The height of a valve's spring cap sets the play in its lever, and the setting must not drift as the pipe vibrates. This part locks the cap's thread, M42 × 1.5, against the flat top of a yoke, which is the datum. The thread is usable up to +14, and the cap must still go down by 2 mm when the valve's seat beds in.

The yoke's top is 62 mm wide. Two 6.2 mm drilling holes in it, 26 mm from the axis, should be covered against dirt. A spring pushes the cap up with 612 N. A fitter works with hand tools from the side, under a lever that rests at +21.5, and a side arm stands 54.5 mm from the axis. Drips may be corrosive. A year's need is 1,000.

The nut is 11 mm thick. That leaves 3 mm of the usable thread, so the cap can still follow the bedding seat, and gives about seven turns of thread to jam.

Its diameter of 62 mm matches the yoke's top and reaches past the drilling holes, whose outer edges lie at 29.1 mm. A hexagon of that size would need a very large spanner in a narrow place. I turn a plain ring instead and mill four notches in its rim, 6 mm wide and 2.5 mm deep, for a hook spanner. One of them always faces the fitter. The corners at their floor are rounded by 0.5 mm at most, which gives the spanner's square nose about 1.85 mm of straight flank. Rounded by 2 mm they would leave only about 0.35 mm: the nose would ride up the rounding and slip under load, and the nut could not be jammed safely. A 6 mm end mill pointed at the nut's axis cuts such a notch. If a notch stops over a hole it bares about 0.6 mm, which I accept.

The material is 304 stainless bar, which needs no coating that would chip at the notches. The rim's edges are chamfered by 0.5 mm, as hands come near them.

The part in FreeCAD (millimetres):

```python
"""Lock nut."""

import FreeCAD as App
import Part
from FreeCAD import Vector

CAP_THREAD = 42
NUT_D = 62
NUT_T = 11
NOTCH_W = 6
NOTCH_DEPTH = 2.5
NOTCH_R = 0.5  # at most, so that the spanner bears on a straight flank

origin = Vector(0, 0, 0)
z_axis = Vector(0, 0, 1)

notch = Part.makeBox(
    2 * NOTCH_DEPTH,
    NOTCH_W,
    NUT_T,
    Vector(NUT_D / 2 - NOTCH_DEPTH, -NOTCH_W / 2, 0),
)
notch = notch.makeFillet(
    NOTCH_R, [e for e in notch.Edges if e.BoundBox.ZLength > NUT_T / 2]
)
notches = [notch.rotated(origin, z_axis, angle) for angle in (45, 135, 225, 315)]

nut = Part.makeCylinder(NUT_D / 2, NUT_T)
nut = nut.makeChamfer(0.5, [e for e in nut.Edges if isinstance(e.Curve, Part.Circle)])
# the seam lies in a notch, so that it does not split the rim
nut = nut.rotated(origin, z_axis, 45)
nut = nut.cut(Part.makeCylinder(CAP_THREAD / 2, NUT_T))
nut = nut.cut(notches)

result = nut
Part.show(result)
```
